In a contactor's screw terminal, this plate presses bare 1.5 mm² copper wire directly onto a silvered brass strip, which carries the current. Origin: screw axis at the strip's face; x across, z along the wire.

- Screw: M3, with a 5.6 mm head, then a neck 2.68 mm in diameter and 1.3 mm long, then the 3 mm thread. The neck must turn in the plate, and the plate must lift with the screw and never come off it.
- Housing: the room round the plate is x ±3.63 mm, z ±3.2 mm. The plate must not turn with the screw.
- Wire: 1.4 mm thick, on either side of the screw. It must not escape sideways.
- Tightening torque: up to 0.8 N·m, an estimate still to be tested.
- Dusty cabinet, 40 °C.
- Ten per contactor, 3,000,000 a year.

The plate only presses; the current goes from wire to strip. So it can be steel: temper-rolled DC01, 1 mm thick, stamped for three million a year and zinc plated against rust.

At 0.8 N·m the screw pulls with about 0.8 / (0.2 x 0.003) = 1,300 N. The head bears only on the plate's flat, so the flat must reach over the wire. A flat of 4.2 mm ends 2.1 mm from the axis, and a wire against the thread then meets the sloping wing at 2.5 mm. With a wire at each side, that bends the plate with at least 650 x 0.4 = 260 N·mm. Across the hole the section modulus is only about 0.45 mm³, so the stress is 260 / 0.45 = 580 MPa, above the yield of about 520 MPa that the strip has in temper C590: such a plate bends for good at full torque.

So the flat is 4.8 mm wide and ends 2.4 mm from the axis. The wire's middle, 2.2 mm from the axis, lies under both flat and head, and the force goes straight down. The straight part of each wing is only 0.5 mm: with 0.8 mm the plate would be 7.5 mm wide, too wide for the room's 7.26 mm.

Both sides are turned down 25°, and their edges hang 0.3 mm below the flat. They stand 3.1 mm from the axis, just outside the wire's 2.9 mm, and keep it in. The outline, 7.0 x 6 mm, fits the room with 0.14 mm at each side and 0.2 mm at each end, so it can't spin.

The hole is pierced after forming, as it lies close to the bends. It passes the thread at 3.1 mm; a ring punch then closes it to 2.8 mm round the neck. The neck still turns, with 0.5 mm of end play, but the thread can't come back through.

The model, in build123d:

```python
"""Clamp plate. Both wings are turned down, which keeps a wire against the screw.

Here y runs along the wire and z toward the screw's head. The origin is on the screw's axis at the underside
of the flat, 0.3 mm above the strip's face when the wings rest on it.
"""

from build123d import *

CLAMP_L, CLAMP_T, CLAMP_FLAT, CLAMP_HOLE, WING_L, WING_R, WING_ANGLE = 6, 1, 4.8, 3.1, 0.5, 0.5, 25
PUNCH_D, PUNCH_DEPTH, STAKED_HOLE = 4.1, 0.2, 2.8
staked = True

with BuildPart() as plate:
    # The flat reaches past the wire's middle, so that the screw's head presses straight down on it
    Box(CLAMP_FLAT, CLAMP_L, CLAMP_T, align=(Align.CENTER, Align.CENTER, Align.MIN))
    revolve(plate.faces().sort_by(Axis.X)[-1], Axis((CLAMP_FLAT / 2, 0, -WING_R), (0, 1, 0)), WING_ANGLE)
    extrude(plate.faces().sort_by(Axis.X)[-1], WING_L)
    mirror(about=Plane.YZ)
    Hole((STAKED_HOLE if staked else CLAMP_HOLE) / 2)
    if staked:  # a ring punch closes the hole round the screw's neck, which still turns in it
        Cylinder(PUNCH_D / 2, 2 * PUNCH_DEPTH, mode=Mode.SUBTRACT)

result = plate.part
```
